A stacker's fork carriage gets its power and data by a cable in a drag chain, which hangs in a loop across the mast's middle. The moving end of that chain needs a fixing on the carriage.

Coordinates with the forks lowered: x forward, y left, z up from the floor, in mm.

- The carriage offers a welded steel crossbar. Its front face is at x 20, from z 270 to 300.
- The chain's end fitting lies against an upright face at y −101, on the side toward the middle. It has two holes for M5 screws at x 51.5 and 88.5, z 305, and is 30 mm tall. Its feet are 3 mm thick and its screws 10 mm long.
- A mast tie passes in front, with its rear face at x 115.
- A fixed sheet guard over the drive unit stands nearer still: its rear face is at x 100, from y −125 to 125 and up to z 327, so the lowered bracket comes down behind it.
- Chain and cable weigh under 2 kg; allow double for jolts.
- The carriage travels 1,600 mm. 300 brackets a year.

The load is tiny: 40 N at 50 mm from the crossbar is 2 N m. Threads and welding set the thickness, not strength. A flat piece of 8 mm S355, laser-cut and stood on edge, gives the M5 screws their full 7 mm of thread, so no nuts are needed behind it.

Its root covers the crossbar's whole 30 mm height and is welded there. From the root the plate climbs 20 mm to the fitting, because the screws sit at z 305, above the bar's top. The outer end is 30 mm tall, as the fitting is.

The front edge stops at x 96. That is 7.5 mm beyond the outer screw's centre and still 19 mm clear of the mast tie. With the forks lowered it is only 4 mm clear of the sheet guard, so the edge can't go further forward. The free corners are rounded in outline, so a cable that swings against them meets no point. Left square, as the laser cuts them, the edges along both faces could still chafe it, so they are broken by 1 mm before painting, all but the root's, which are welded.

CAD program (CadQuery, mm):

```python
"""Drag bracket."""

import cadquery as cq

PLATE = 8  # most frame plates
EDGE_BREAK = 1  # so that no free edge chafes a cable
ANCHOR_BAR_Z = (270, 300)
DRAG_X = 70
DRAG_R = 90
DRAG_D = 20
DRAG_ENDS_Z, DRAG_END_L, DRAG_PITCH, DRAG_FACE = (1160, 290), 30, 37, DRAG_R + DRAG_D / 2 + 1  # on frame and carriage
CARRIAGE_BACK = -30
SIDES = (-1, 1)  # right, left


def drag_screws(k):
    """(x, z) of the screws of the drag chain's end on the frame (0) or on the carriage (1)."""
    return [(DRAG_X + s * DRAG_PITCH / 2, DRAG_ENDS_Z[k] + DRAG_END_L / 2) for s in SIDES]


root, front, low, (bar_low, bar_top) = CARRIAGE_BACK + 50, DRAG_X + 26, DRAG_ENDS_Z[1], ANCHOR_BAR_Z
face = cq.Workplane("XZ", origin=(0, -DRAG_FACE, 0))
bracket = (
    face.polyline([
        (root, bar_low),
        (DRAG_X - 10, bar_low),
        (front, low),
        (front, low + DRAG_END_L),
        (DRAG_X - 28, low + DRAG_END_L),
        (root, bar_top),
    ])
    .close()
    .extrude(PLATE)
    .edges("|Y and (not (<X or >X))")
    .fillet(10)
    .edges("|Y and >X")
    .fillet(6)
    .faces("|Y")
    .edges("not <X")
    .chamfer(EDGE_BREAK)  # all but the welded root
    .copyWorkplane(face)
    .pushPoints(drag_screws(1))
    .circle(5 / 2)
    .cutBlind(PLATE)
)

result = bracket
```
